Each suspension arm of a tracked vehicle carries a wheel on either side of its plate. We need the axle for the pair: ten per vehicle, 600 a year.

Take the middle of the arm plate as datum. The plate is 6 or 8 mm thick, and the axle is welded into it. The wheels' middles are at ±37 mm. Each wheel has a hub 28 mm wide with two 6201 bearings (bore 12, width 10) and a loose 8 mm spacer between their inner rings. An M10 lock nut holds each wheel. The fixed frame plates reach out to ±21, and the wheels must clear them. Nothing may pass ±75.

A wheel carries 146 N, and in a turn the track's guide pushes it sideways with 470 N, 50 mm below the axle. Mud and water are usual.

The sideways push bends the axle most: 470 N x 50 mm, with the wheel's weight 14 mm out, makes 25.5 N m where the 12 mm seat begins. That is about 150 MPa, which S355 carries.

The middle is 18 mm bar left as drawn. It has over three times the section modulus, so the weld at the arm lies in metal that is stressed far less. Its shoulders at ±23 mm locate the inner bearings and keep the hubs 2 mm clear of the frame plates.

The seats are turned to 11.98 mm, so the bearings slide on. They end at 50.5, half a millimetre inside the outer bearing's face. The nut therefore clamps the rings and the spacer, not the axle's own step. A 7.6 mm relief lets the M10 thread run out, and the ends stop at ±66.

The model, in build123d:

```python
"""Wheel axle."""

from build123d import *

wheel_y = 37
wheel_bearing = (12, 32, 10)
wheel_hub = (44, 28)
hub_half = wheel_hub[1] / 2
axle_d, axle_shoulder, axle_seat, axle_end, axle_relief = 18, wheel_y - hub_half, wheel_y + hub_half - 0.5, 66, (7.6, 2.5)


def turned(profile):
    """A body of revolution about z through (diameter, z) corners."""
    with BuildPart() as part:
        with BuildSketch(Plane.XZ):
            Polygon(*[(d / 2, z) for d, z in profile], align=None)
        revolve(axis=Axis.Z)
    return part.part.solid()


seat, (neck, width) = wheel_bearing[0] - 0.02, axle_relief
half = [(axle_d, axle_shoulder), (seat, axle_shoulder), (seat, axle_seat - 0.5), (seat - 1, axle_seat), (neck, axle_seat),
        (neck, axle_seat + width), (10, axle_seat + width), (10, axle_end - 1), (8, axle_end), (0, axle_end)]
with BuildPart() as part:
    add(turned([(d, -z) for d, z in half[::-1]] + half))

result = part.part
```
